Motor drivers in a sealed robot box sit on an aluminium deck, 70 mm above the aluminium floor. Four posts carry each deck, and they are also the drivers' way to lose heat.

Seen from a post's screw axis:

- M4 screws come up through the floor and down through the deck, on the same axis, and reach up to 7 mm into the post;
- toward the side wall, a frame's ledge begins at 8 mm;
- in the tightest place there is a motor 4.75 mm to one side and another frame 4.75 mm to the other;
- toward the middle of the box, 30 mm are free.

Allow 15 W for each deck. It should stay within 10 K of the floor.

The box is dry and closed. With two decks in a robot, 1,600 posts a year.

Heat sets the section, and the gap between motor and frame sets its shape: thin one way, wide the other. That is flat bar. I use 30 x 8 mm 6061, sawn and faced to 70 mm. The 8 mm leaves 0.75 on each side.

One post has 0.07 / (167 × 240 × 10⁻⁶) = 1.75 K/W; four in parallel have 0.44. At 15 W the deck is 6.6 K warmer than the floor, plus a little for the joints. Ordinary 7 mm hexagon standoffs, even in aluminium, would make it about 37 K.

The screw axis isn't central. It lies 6 mm from one narrow edge, which keeps the post 2 mm off the ledge, and the other 24 mm run into the free room.

Each end has an M4 thread 10 mm deep in a 13 mm drilling, so a screw that reaches 7 mm never bottoms.

The part in OpenSCAD (millimetres):

```openscad
// Deck post.

$fn = 96;

PITCH_M4 = 0.7;
DECK_POST = 70;
POST_BAR = [30, 8];
POST_EDGE = 6;
POST_TAP = 10;
eps = 0.01;

// Holes in the part at hand.
module drill(d, depth) {
    translate([0, 0, -eps])
        cylinder(d = d, h = depth + eps);
}

module tapped_hole() {
    drill(4, POST_TAP);
    drill(4 - PITCH_M4, POST_TAP + 3);
}

difference() {
    translate([POST_EDGE - POST_BAR[0], -POST_BAR[1] / 2, 0])
        cube([POST_BAR[0], POST_BAR[1], DECK_POST]);

    tapped_hole();
    translate([0, 0, DECK_POST])
        mirror([0, 0, 1])
            tapped_hole();
}
```
